Turning a food valve by a quarter is the job; an air cylinder supplies the push, and your part joins them.

Datum is the valve stem's axis. The stem's end is 15.97 mm in diameter and 13 long, up to a 20 mm shoulder, with a 5 x 5 x 10 key whose top stands 10 from the axis. The cylinder's rod has an eye with a 10 mm bore and a 14 mm wide ball; a 2 mm washer goes between ball and crank. The eye's two end places are 80 mm apart, and the stem must turn 90 degrees between them. The rod pushes with up to 483 N.

There must be no slack on the stem, yet the crank has to come off at every wash. It works in the open, splashed but away from the product. 300 a year.

A quarter turn from 80 mm of travel fixes the lever: 80 / (2 x sin 45) is 56.6, so the eye's M10 thread sits at 56.5.

Since it never meets product, I use zinc-plated S235, 25 x 12 mm, sawn, milled and broached: cheaper than stainless. Twelve millimetres fits the 13 mm stem end. The 16 mm bore has a 5 mm keyway, 2.3 deep, which leaves 0.3 above the key.

A 1.5 mm slit runs from the bore to the short end, and an M5 screw across it, 19 from the axis, closes the bore on the stem. One screw loosens it for washing, and the key keeps the angle.

Halfway through the swing the rod pushes almost square to the crank: 483 N x 56.5 mm bends it with 30 MPa beside the bore. At the ends that is 21, and the eye's 15 mm offset adds about 24. S235 yields at 235.

CAD program (CadQuery, mm):

```python
"""Crank."""

import cadquery as cq

CLEAR = {3: 3.4, 4: 4.5, 5: 5.5, 6: 6.6, 8: 9}
STEM_ENDS = (16, 15)
KEY_W = 5
KEYWAY_DEEP = 2.3
CRANK_R = 56.5
CRANK_W = 25
CRANK_T = 12
CRANK_ENDS = (-28, 69)
SLIT = 1.5
PINCH_Y = -19

bore = STEM_ENDS[0]

x = CRANK_W / 2
mid_y = (CRANK_ENDS[0] + CRANK_ENDS[1]) / 2

keyway = cq.Workplane("XY").box(
    KEY_W, bore / 2 + KEYWAY_DEEP, CRANK_T, centered=(True, False, True)
)
slit = (
    cq.Workplane("XY", origin=(0, CRANK_ENDS[0], 0))
    .box(SLIT, -CRANK_ENDS[0], CRANK_T, centered=(True, False, True))
)

pinch = cq.Workplane("YZ", origin=(0, PINCH_Y, 0))
pinch_clear = pinch.circle(CLEAR[5] / 2).extrude(-x)
pinch_thread = pinch.circle(5 / 2).extrude(x)  # M5

crank = (
    cq.Workplane("XY")
    .center(0, mid_y)
    .rect(CRANK_W, CRANK_ENDS[1] - CRANK_ENDS[0])
    .extrude(CRANK_T / 2, both=True)
    .cut(cq.Workplane("XY").circle(bore / 2).extrude(CRANK_T, both=True))
    .cut(keyway)
    .cut(slit)
    .cut(
        cq.Workplane("XY")
        .center(0, CRANK_R)
        .circle(10 / 2)  # M10
        .extrude(CRANK_T, both=True)
    )
    .cut(pinch_clear)
    .cut(pinch_thread)
)

result = crank
```
